A rubber mat hangs behind a soil tiller's rotor to stop stones flying back at the machine, and it needs holding along its top edge. The mat is 2820 wide, 310 high and 12 thick, and weighs about 12 kg. Its top 70 mm lies against the flat back of a steel hood 12 thick, and the rest hangs free below the hood's edge. From the middle of the mat's top edge, the hood has ten M10 threads in a row 30 mm down, evenly spaced from 1287 on one side to 1287 on the other; the bolts are 35 long. Stones may tug at the mat with 5 kN in all. Crews replace torn mats in the field. We need ten of these holders a year.

The bolts are 286 mm apart, and rubber held only under their heads would sag between them and tear at the holes. So a steel strip presses on the whole top edge. It is as long as the mat, 2820, and 60 wide, which puts the bolt row on its middle and its top flush with the mat's.

I choose 10 mm S355. Stiffness goes with the cube of thickness, so it is 4.6 times as stiff as a 6 mm strip and keeps its pressure midway between bolts. Strip and mat take 22 of the bolts' 35 mm, and the other 13 fill the hood's 12 mm of thread. The tug comes to about 500 N a bolt.

The strip is cut flat with ten 11 mm holes. Its edges are broken 0.4, since crews handle it each time they change a mat.

The part in CadQuery (millimetres):

```python
"""Mat strip. x runs along the mat from its middle and y points up; the mat's top edge is at y = 370, and z = 0 is the middle of the strip's thickness."""

import cadquery as cq

CLEAR = {10: 11}  # clearance holes, ISO 273
EDGE_BREAK = 0.4  # at 45 degrees, on plates and tubes whose cut edges a hand meets
HEAD_IN = 1430
MAT_BOLTS = [(0.9 * HEAD_IN * (2 * k / 9 - 1), 340) for k in range(10)]
MAT_STRIP_T = 10

result = (
    cq.Workplane("XY", origin=(0, MAT_BOLTS[0][1], 0))
    .box(2 * (HEAD_IN - 20), 2 * 30, MAT_STRIP_T)
    .faces("|Z")
    .edges()
    .chamfer(EDGE_BREAK)
    .faces(">Z")
    .workplane(origin=(0, 0, 0))
    .pushPoints(MAT_BOLTS)
    .hole(CLEAR[10])
)
```
